- Carries a robot joint's torque from the gear to the next link: up to 260 N m in a hard stop.
- Datum: the link's mating plane, z = 0; the gear lies at positive z.
- Gear output: 85 mm pilot, face at z = 10.5, sixteen M4 threads on a 77 mm circle. Its O-ring, 67 mm in mean diameter, needs a flat, unbroken face.
- Link side: a collar with a 102 mm bore and a shoulder at z = 8; below the shoulder its bore is 84.8 mm. Twelve radial holes for countersunk M4 screws lie at z = 13.2; a 3 mm dowel stands on a 94 mm circle, 7° from one of them.
- Motor shaft's front bearing: 47 mm outside, z = 3 to 10, with a wave washer 0.8 mm high below it.
- A cable tube with a 21 mm seat and 19 mm bore starts at z = -6.
- Behind the plane the link is hollow, 62 mm across.
- 3,000 a year.

Everything that this part locates is round and on one axis, so it is turned from 6061-T6 bar and then drilled. Gear pilot, bearing seat and cable tube seat all open on the same side or lie in line, which helps their concentricity.

A web 6.5 mm thick takes the sixteen gear screws. At 260 N m each carries 260 / 0.0385 / 16 = 420 N across it, which the clamped joint takes by friction. The web stays unbroken under the O-ring.

Outside, a rim 8.5 mm thick fits the collar with 0.02 mm of radial play. Its radial threads go right through, and an M4 × 10 screw gets about 6 mm of engagement. A 3.1 mm hole slips over the dowel and sets the angle.

The bearing's pocket is deepened to z = 2.2 for the wave washer. Below it a narrow neck reaches to z = -7, which gives the cable tube nearly 8 mm of press seat and a lip to stop on.

The model, in CadQuery:

```python
"""Large output flange. It carries the circular spline, the front bearing and the cable tube"""

import math
import cadquery as cq

PILOT_PLAY = 0.02
LEAD_IN = 0.4
CLEARANCE = {2: 2.4, 3: 3.4, 4: 4.5, 6: 6.6, 8: 9, 10: 11}
DOWEL_SLIP = 3.1

nose = 19.2
screw = 4
seat_r, ring_bore_r, lip, dowel_angle = 47, 42.4, 8, 97
collar_in_r, radial_z, radial_thread = 51, 13.2, 10.5
web, hub_r, hub = (4, 10.5), 28, -1.5
neck_r, neck, tube_seat_r, tube_bore_r = 15, -7, 10.5, 9.5
spline_r, spline_circle_r = 42.5, 38.5
bearing_r, bearings = 23.5, (3, 41)
GEAR_SCREWS, SPLINE_SCREWS = 12, 16  # the gear's fixed and output circles
PRELOAD_ROOM = 0.8  # for the wave washer under the front bearing


def polar(r, angle):
    return r * math.cos(math.radians(angle)), r * math.sin(math.radians(angle))


def broken(corners):
    """An outline's points; a corner with a third number is chamfered by that much."""
    points = []
    for k, corner in enumerate(corners):
        here = cq.Vector(*corner[:2])
        if len(corner) == 2:
            points.append((here.x, here.y))
            continue
        for other in (corners[k - 1], corners[(k + 1) % len(corners)]):
            point = here + (cq.Vector(*other[:2]) - here).normalized() * corner[2]
            points.append((point.x, point.y))
    return points


rim, washer, top = collar_in_r - PILOT_PLAY, bearings[0] - PRELOAD_ROOM, nose - 0.7
step = ring_bore_r - 0.3
output_flange_section = [
    (tube_bore_r, neck, LEAD_IN), (neck_r, neck, LEAD_IN), (neck_r, hub), (hub_r, hub, LEAD_IN),
    (hub_r, web[0]), (step, web[0]), (step, lip),
    (rim, lip, 0.6), (rim, top, 0.3), (spline_r + PILOT_PLAY, top, LEAD_IN), (spline_r + PILOT_PLAY, web[1]),
    (bearing_r, web[1], LEAD_IN), (bearing_r, washer), (bearing_r - 2.5, washer), (bearing_r - 2.5, washer - 0.5),
    (tube_seat_r, washer - 0.5, LEAD_IN), (tube_seat_r, neck + 1), (tube_bore_r, neck + 1),
]

flange = (
    cq.Workplane("XZ")
    .polyline(broken(output_flange_section))
    .close()
    .revolve(360, (0, 0), (0, 1))
    .rotate((0, 0, 0), (0, 0, 1), 7)
)

flange = (
    flange.copyWorkplane(cq.Workplane("XY", origin=(0, 0, web[1])))
    .polarArray(spline_circle_r, 180 / SPLINE_SCREWS, 360, SPLINE_SCREWS)
    .hole(CLEARANCE[screw])
)

thread = (
    cq.Workplane("YZ", origin=(collar_in_r - radial_thread, 0, radial_z))
    .circle(screw / 2)
    .extrude(radial_thread + 1)
)
for k in range(GEAR_SCREWS):
    flange = flange.cut(thread.rotate((0, 0, 0), (0, 0, 1), k * 360 / GEAR_SCREWS))

flange = (
    flange.copyWorkplane(cq.Workplane("XY", origin=(0, 0, top)))
    .pushPoints([polar(seat_r, dowel_angle)])
    .hole(DOWEL_SLIP)
)

result = flange
```
